The robot's face is a blue visor that shows through a window in its head. It goes in from inside and must stay put when a child presses a thumb on it. Heights are from the desk, x from the middle, front toward −y.

The head's inner face is a barrel. At x 0 its arch stands on z 89 at y −36.5 and 33.9 and peaks at z 126.7; at x ±33 the front foot is at y −33.6 and the peak at 124.7. Take the exact surface from the head.

The window is about 54 wide, starts at z 99.3 and runs up and back to y −14. Two pegs, 3.08 mm over crushable edges, hang from the crown at x ±19, y −10.6, with tips at z 120.5. Two longer pegs, which locate the head on the torso, hang at x ±30.1, y −24.8, and come in to x ±28.4 beside the face. The torso's rim is at z 95, and two ribs at x ±20 rise from it to z 100, behind the face.

100,000 a year, in blue.

A face that lies close behind a curved window is best moulded to that curve. I use blue ABS and make a 1.2 mm shell that follows the head's inner face at a distance of 0.05 mm.

It overlaps the window by about 4 mm below and 7 mm behind. At the sides the overlap is small, since the shell ends at x ±28.2 to pass the two longer pegs by about 0.4 mm. The lower edge stops at z 95.2, just clear of the torso's rim, with the two ribs behind it as a backstop for a thumb.

Two 3 mm holes press on to the pegs' crush edges, so no glue or screw is needed. The bare shell would give each peg only 1.2 mm of grip, so a collar about 5.1 mm across stands round each hole.

The whole piece is a shallow bowl and leaves a plain mould, parted along its inner face.

CAD program (CadQuery, mm):

```python
"""Visor."""

from math import radians, tan
import cadquery as cq

WALL = 1.3
THIN = 1.2  # small mouldings
DRAFT = 1
DEEP_DRAFT = 0.6  # tall walls
PLAY = 0.2
PEG_D = 3
NECK_Z = 90  # lower edge of the head
RIM_Z = 95
HEIGHT = 130
DOME_Z = NECK_Z - 1
BROW = 5  # the control point over each arch's front is set back by about this much; the curve itself moves back by 1.4 at most
CROWN = [(0, -37.8, 35.2, 128), (33, -34.9, 35.2, 126)]
VISOR_X, VISOR_BACK_Y = 28.2, -7
VISOR_PEG_X, VISOR_PEG_Y, VISOR_PEG_Z = 19, -10.6, 120.5
ARCH_STEPS = 24  # spans of the spline along each arch


def lean(height, angle=DEEP_DRAFT):
    return height * tan(radians(angle))


def arch(x, front, back, top, inset=0):
    """Half an ellipse across the head."""
    front, back, high = front + inset, back - inset, 2 * (top - inset) - DOME_Z
    brow = BROW * (back - front) / 70
    controls = [(front, DOME_Z), (front + brow, high), (back, high), (back, DOME_Z)]

    def point(t):
        s = 1 - t
        shares = [s**3, s**2 * t, s * t**2, t**3]
        return tuple(sum(k * c[i] for k, c in zip(shares, controls)) / sum(shares) for i in (0, 1))

    steps = [i / ARCH_STEPS for i in range(ARCH_STEPS + 1)]
    return (
        cq.Workplane("YZ", origin=(x, 0, 0))
        .spline(
            [point(t) for t in steps],
            tangents=[(brow, high - DOME_Z), (0, DOME_Z - high)],
            parameters=steps,
            scale=False,
        )
        .close()
        .val()
    )


def barrel(inset=0):
    mid, end = CROWN
    sections = [arch(-end[0], *end[1:], inset), arch(*mid, inset), arch(*end, inset)]
    return cq.Workplane(obj=cq.Solid.makeLoft(sections))


def make_visor():
    visor = barrel(WALL + 0.05).cut(barrel(WALL + 0.05 + THIN))

    # collars
    collar_z = VISOR_PEG_Z + 0.5
    collar_r = PEG_D / 2 + THIN
    inside = barrel(WALL + THIN / 2)
    for x in (-VISOR_PEG_X, VISOR_PEG_X):
        collar = cq.Solid.makeCone(
            collar_r - lean(HEIGHT - collar_z, DRAFT),
            collar_r,
            HEIGHT - collar_z,
            cq.Vector(x, VISOR_PEG_Y, collar_z),
        )
        visor = visor.union(cq.Workplane(obj=collar).intersect(inside))

    front_y, back_y = -50, VISOR_BACK_Y + 0.4
    bounds = (
        cq.Workplane("XY", origin=(0, 0, RIM_Z + PLAY))
        .moveTo(0, (front_y + back_y) / 2)
        .rect(2 * VISOR_X, back_y - front_y)
        .extrude(HEIGHT - RIM_Z - PLAY, taper=DEEP_DRAFT)
    )
    pegs = (
        cq.Workplane("XY", origin=(0, 0, VISOR_PEG_Z))
        .pushPoints([(-VISOR_PEG_X, VISOR_PEG_Y), (VISOR_PEG_X, VISOR_PEG_Y)])
        .circle(PEG_D / 2)
        .extrude(HEIGHT - VISOR_PEG_Z)
    )
    return visor.intersect(bounds).cut(pegs)


result = make_visor()
```
